This part hangs a leg's ball joint under the moving frame of a simulator. Take the ball's centre as datum, x toward the machine's middle. The frame offers a flat pad, its underside 36 mm above the datum, with six M8 threads at x 46, 66 and 86, 37 to each side. The joint's pin lies along x: its collar bears at x 34, a 25 mm seat follows for 33, and then an M16 thread for a washer, 30 across, and a nut, which a socket must reach from the inboard side. Everything short of x 34 belongs to the tilting rod end. The leg pushes up at the datum with 3 kN, and 5.7 kN at the motor's peak. 300 a year are wanted.

The push acts 34 mm outside the bracket and tries to peel its inboard end off the pad. Tipping about the near edge, the two furthest screws take 0.7 kN each, and 1.3 kN at the peak, which is light for M8.

I mill it from one block of S235. A weld would lie right where boss and flange meet, at the highest bending.

The flange is 96 x 64 x 12 mm with six 9 mm holes. Below it a boss of 22 mm radius surrounds the pin and runs up to the flange at full width. Fillets of 8.5 mm join the two and end just where the 13 mm screw heads begin.

The pin's seat is 34 deep, 1 mm more than the pin fills, and a 6 mm wall with a 17 mm hole closes it for the nut to pull on. The boss stops at x 74 while the flange runs on to 98, which leaves the nut open to a socket.

The part in CadQuery (millimetres):

```python
"""Ball bracket."""

import cadquery as cq

PLATE = 10  # welded pads
CLEAR = {3: 3.4, 4: 4.5, 5: 5.5, 6: 6.6, 8: 9, 10: 11}  # clearance holes, ISO 273 medium
BALL_Z = 538
TOP_Z = 584
BRACKET_HOLES = [(x, sy * 37) for x in (46, 66, 86) for sy in (-1, 1)]  # inboard of the rod, and across
BRACKET_X, BRACKET_BOSS_X, BRACKET_END_X = 34, 74, 98
BRACKET_W, BRACKET_FLANGE, BRACKET_R, BRACKET_FILLET = 96, 12, 22, 8.5
BRACKET_TOP = TOP_Z - PLATE - BALL_Z
PIN_SEAT = 25
PIN_SEAT_L = 34
PIN_WAY = 17
LEAD_IN = 0.5


def seat(d, x, depth):
    """A bore along X with a lead-in at its mouth."""
    return (
        cq.Workplane("XY")
        .polyline([(x, 0), (x, d / 2 + LEAD_IN), (x + LEAD_IN, d / 2), (x + depth, d / 2), (x + depth, 0)])
        .close()
        .revolve(360, (0, 0, 0), (1, 0, 0))
    )


BRACKET_UNDER = BRACKET_TOP - BRACKET_FLANGE

boss = (
    cq.Workplane("YZ", origin=(BRACKET_X, 0, 0))
    .moveTo(-BRACKET_R, 0)
    .threePointArc((0, -BRACKET_R), (BRACKET_R, 0))
    .lineTo(BRACKET_R, BRACKET_UNDER - BRACKET_FILLET)
    .tangentArcPoint((BRACKET_R + BRACKET_FILLET, BRACKET_UNDER), relative=False)
    .lineTo(BRACKET_W / 2, BRACKET_UNDER)
    .lineTo(BRACKET_W / 2, BRACKET_TOP)
    .lineTo(-BRACKET_W / 2, BRACKET_TOP)
    .lineTo(-BRACKET_W / 2, BRACKET_UNDER)
    .lineTo(-BRACKET_R - BRACKET_FILLET, BRACKET_UNDER)
    .tangentArcPoint((-BRACKET_R, BRACKET_UNDER - BRACKET_FILLET), relative=False)
    .close()
    .extrude(BRACKET_BOSS_X - BRACKET_X)
)
flange = (
    cq.Workplane("YZ", origin=(BRACKET_BOSS_X, 0, BRACKET_UNDER + BRACKET_FLANGE / 2))
    .rect(BRACKET_W, BRACKET_FLANGE)
    .extrude(BRACKET_END_X - BRACKET_BOSS_X)
)
pin_way = cq.Workplane("YZ").circle(PIN_WAY / 2).extrude(BRACKET_BOSS_X)
holes = (
    cq.Workplane("XY", origin=(0, 0, BRACKET_UNDER))
    .pushPoints(BRACKET_HOLES)
    .circle(CLEAR[8] / 2)
    .extrude(BRACKET_FLANGE)
)

result = boss.union(flange).cut(seat(PIN_SEAT, BRACKET_X, PIN_SEAT_L)).cut(pin_way).cut(holes)
```
